- Two of these hang under a floor sweeper's steel deck and carry the pivot of one side brush's arm. There are two arms, so 4,000 lugs a year.
- The datum is the deck's underside. The pivot's axis lies level, 44.9 mm below it.
- The pivot is an 8 mm pin through both lugs. Its 12 mm head bears on one outer face and a 14 mm clip on the other.
- The arm between them is 58 mm wide over its bushes and needs about 1 mm of play at each side.
- When the brush jams, each lug takes 85 N along the arm, and one of them also takes 20 N along the pin.
- Dry dust, and now and then a damp floor.

The lug is a short cantilever, 44.9 mm from deck to pin, so a flat tongue is enough. I cut it by laser from 3.04 mm S235. It is welded on by its square end, and it gets its powder coat together with the frame.

The width is 26 mm. Along the arm the stress is 85 × 44.9 / 342 = 11 MPa. Along the pin, where the plate is weak, it is 20 × 44.9 / 40 = 22 MPa. Together they stay far below the steel's 235 MPa.

The hole is 8.2 mm, free for the pin. Powder on its wall would take 0.12 to 0.2 mm of that and could bind the pin, so the hole is plugged while the frame is coated. The tongue runs 12 mm past its centre, so that the 14 mm clip bears on metal all round. The two free corners are rounded to 4 mm.

Nothing is bent or handed, so one piece serves all four places.

CAD program (CadQuery, mm):

```python
"""Arm lug, laid flat: x = 0 is its welded end, at the deck's underside, and x runs down towards the pivot."""

import math
import cadquery as cq

THICK = 3.04
DECK_Z = 226
BRUSH_R = 175
BRUSH_TILT = 9  # degrees: the brush leans forward
ARM_PIVOT = (118, 137)

tilt = math.radians(BRUSH_TILT)
arm_pivot_z = (BRUSH_R + ARM_PIVOT[0]) * math.sin(tilt) + ARM_PIVOT[1] * math.cos(tilt)
length = DECK_Z - arm_pivot_z + 12
width = 26
thickness = THICK
hole_at = DECK_Z - arm_pivot_z
hole = 8.2

result = (
    cq.Workplane("XY")
    .box(length, width, thickness, centered=(False, True, False))
    .edges("|Z and >X")
    .fillet(4)
    .faces(">Z")
    .workplane(origin=(hole_at, 0, 0))
    .hole(hole)
)
```
